Two drive wheels carry a palm-sized toy across the floor. This is the rigid middle of each; one shape must serve left and right. 240,000 a year.

Datum: the shoulder on which the hub's inner face sits.

- Shaft end: 2.5 mm across, 3 mm long, with a flat 0.8 mm from its centre. The hub is pushed on by hand press and not glued.
- Torque to carry: 3.5 N mm in both directions.
- A rubber tyre with a 10.9 mm bore and 3 mm width must stay on by its own stretch.
- A fixed wall of the body stands at least 3.5 mm from the datum.
- The outer face can be seen; the inner one cannot.
- 10 N across the wheel when a hand leans on the toy.

The rim is 11.4 mm across, which stretches the tyre's bore by 0.5 mm, nearly 5%. That holds it without glue or flanges, so the hub is a plain drum 3 mm wide.

It is moulded in ABS. A solid drum would be a thick lump that sinks as it cools. A ring-shaped recess 1.8 mm deep therefore leaves a rim of 1.1 mm, a sleeve of 1.1 mm round the shaft and a web of 1.2 mm. The recess faces the body and the closed face shows outside.

The bore is 1.5% smaller than the shaft, so it presses on, and its flat takes the torque. If the press fit should creep, the body's wall, 0.5 mm beyond the outer face, keeps the hub on the shaft. Nothing is handed, so the same part turned round fits the other side.

The part in CadQuery (millimetres):

```python
"""Wheel hub. The flat carries the torque, and the wall of the wheel's well keeps it on."""

import cadquery as cq

WHEEL_W = 3
RIM_D = 11.4
PRESS = 0.985  # the bore, as a share of the flatted shaft end that is pressed into it
SPIGOT_D = 2.5
SPIGOT_FLAT = 0.8

well = (
    cq.Workplane("XY")
    .circle(RIM_D / 2 - 1.1)
    .circle(SPIGOT_D / 2 + 1.1)
    .extrude(WHEEL_W - 1.2)
)

bore = (
    cq.Workplane("XY")
    .circle(SPIGOT_D * PRESS / 2)
    .extrude(WHEEL_W)
    .cut(
        cq.Workplane("XY")
        .box(SPIGOT_D, SPIGOT_D, WHEEL_W, centered=(False, True, False))
        .translate((SPIGOT_FLAT * PRESS, 0, 0))
    )
)

hub = cq.Workplane("XY").circle(RIM_D / 2).extrude(WHEEL_W).cut(well).cut(bore)

result = hub
```
